A rail clamp's roller hangs from a fixed axle. This part holds the axle and is welded into the end of a beam.

Depths run from its top face, along the axle:
- Axle: 30 mm, held over the first 30 mm. An M8 bolt crosses it at 10 mm and must lie square to the beam's end.
- Below the seat come a 44 mm bronze washer and the roller's 45 mm rotating hub.
- A lip seal, 52 mm outside and 4 wide, runs on the hub at the lower end. The roller's tread starts at 67 mm.
- Beam: 15 mm plate, its middle at 28.5 mm. Its end has a seat of 31.2 mm radius, cut flat 28 mm from the axle's line.

At rated load the axle bends the seat with 0.3 kN·m, taken at the seat's lower end, and pushes it sideways the same way with 4.8 kN; double both in proof. Ballast dust must stay out. Welding will distort the part. 240 yearly.

The part is round inside and out, so it is turned from S355 bar, which welds to the beam without preheat. It is 62 mm across, to fill the beam's seat, and 65 long, which leaves 2 mm to the tread.

A milled slot, 15.4 mm wide, slips over the beam's edge and bottoms on a flat 28 mm from the axis. The slot sets the height and the flat sets the direction of the 8.2 mm cross hole, so the welder has nothing to measure.

About the middle of the 30 mm long axle seat, the bending is 0.3 + 4.8 × 0.015 = 0.37 kN·m. With the side load, the peak pressure is 6 × 0.37 × 10⁶ / (30 × 30²) + 4800 / (30 × 30) = 88 MPa, and twice that in proof. It is reamed after welding, guided from the part's own mouth, so seat and seal stay in line.

The mouth is 46 mm, half a millimetre clear round the hub. A 52 mm recess at its end takes the seal. The wall behind the slot is still 5 mm.

CAD program (CadQuery, mm):

```python
"""Roller housing."""

import cadquery as cq

BEAM_T = 15
WELDED_FLOAT = 0.4
LEAD_IN, EDGE = 1, 0.5
HOUSING_FLAT = 28
BEAM_FACE = -19
HOUSING_TOP, HOUSING_D, HOUSING_L = 2, 62, 65
AXLE_D = 30
CROSS_HOLE = 8.2
CROSS_BOLT_AT = 10
HOUSING_SEAT = 30
HOUSING_MOUTH = 46
DIRT_SEAL_D, DIRT_SEAL_W = 52, 4
BEAM_AT = HOUSING_TOP - BEAM_FACE + BEAM_T / 2

housing = (
    cq.Workplane("XY")
    .circle(HOUSING_D / 2)
    .extrude(-HOUSING_L)
    .edges("%CIRCLE")
    .chamfer(LEAD_IN)
    .faces(">Z")
    .workplane()
    .hole(AXLE_D)
    .faces("<Z")
    .workplane()
    .hole(HOUSING_MOUTH, HOUSING_L - HOUSING_SEAT)
    .faces("<Z")
    .workplane()
    .hole(DIRT_SEAL_D, DIRT_SEAL_W + EDGE)
)
housing = housing.edges(cq.selectors.RadiusNthSelector(0)).edges("<Z").chamfer(LEAD_IN)
housing = housing.faces("<Z").edges(cq.selectors.RadiusNthSelector(0)).chamfer(EDGE)

cross_hole = (
    cq.Workplane("XZ", origin=(0, 0, -CROSS_BOLT_AT))
    .circle(CROSS_HOLE / 2)
    .extrude(HOUSING_D, both=True)
)
slot = (  # the slot takes the beam
    cq.Workplane("XY", origin=(0, HOUSING_FLAT, -BEAM_AT))
    .box(HOUSING_D, HOUSING_D, BEAM_T + WELDED_FLOAT, centered=(True, False, True))
)

result = housing.cut(cross_hole).cut(slot)
```
